- The axle on which the crank grip of a small handwheel spins.
- Handwheel: a flat boss, about 16 mm across (datum), with an M8 thread 13 deep.
- Grip: a plastic sleeve, 80 mm long, bore 10, starting 7 mm above the boss. Its outer end has a recess, 13 across and 4.3 deep.
- In that recess a 12 mm washer under an M6 button screw keeps the grip on. It must spin freely, with little end play.
- Load: up to 160 N sideways at the middle of the grip, 47 mm above the boss, going round with every turn.
- Wet hands, damp chamber.
- 400 a year.

A bending load that goes round with every turn works a spindle loose, so the joint to the wheel decides the shape. A 14 mm collar is drawn down on the boss by an M8 stud, 11 mm long. To tilt it, 160 N × 47 mm / 6 mm = 1.25 kN would have to pull on the stud, well under what a tightened M8 holds. Two flats, 12 mm apart, take the spanner, and a 6.2 mm neck under the collar lets it seat fully.

Above the collar the axle is 9.8 mm, which gives the grip 0.2 mm of play. It bends to 160 × 40 / 92 = 70 MPa there.

The collar ends at 6.7 mm and the axle at 83, just above the floor of the grip's recess. The washer therefore clamps on the axle and the grip keeps 0.6 mm of end play. An M6 thread, 12 deep, takes the screw.

It is turned from 303, which cuts easily and stays clean in the damp.

The model, in CadQuery:

```python
"""Grip spindle."""

import cadquery as cq

GRIP_COLLAR = 7
GRIP_FLATS = 12
GRIP_L = 80
GRIP_BORE = 10
GRIP_STUD = 11
SPINDLE_TOP = GRIP_COLLAR + GRIP_L - 4
PITCH = {2: 0.4, 2.5: 0.45, 3: 0.5, 4: 0.7, 5: 0.8, 6: 1, 8: 1.25, 10: 1.5, 12: 1.75, 20: 2.5}  # ISO 261

SPINDLE_TAP = 6, 12


def turned(points):
    """Revolves a half section of (radius, along) points."""
    return cq.Workplane("XZ").polyline(points).close().revolve(360, (0, 0), (0, 1))


def tap(d, depth):
    """Blind coarse threads, drilled three pitches deeper."""
    core, floor = (d - PITCH[d]) / 2, -depth - 3 * PITCH[d]
    return turned([(0, 0), (d / 2, 0), (d / 2, -depth), (core, -depth), (core, floor), (0, floor - 0.6 * core)])


r = GRIP_BORE / 2 - 0.1
spindle = turned([
    (0, -GRIP_STUD), (3, -GRIP_STUD), (4, 1 - GRIP_STUD), (4, -2), (3.1, -2), (3.1, 0), (7, 0), (7, GRIP_COLLAR - 0.3), (r, GRIP_COLLAR - 0.3),
    (r, SPINDLE_TOP - 0.5), (r - 0.5, SPINDLE_TOP), (0, SPINDLE_TOP),
])  # M8
flats = (
    cq.Workplane("XY")
    .pushPoints([(0, GRIP_FLATS / 2 + 2), (0, -GRIP_FLATS / 2 - 2)])
    .rect(14, 4)
    .extrude(GRIP_COLLAR)
)
spindle = spindle.cut(flats).cut(tap(*SPINDLE_TAP).translate((0, 0, SPINDLE_TOP)))

result = spindle
```
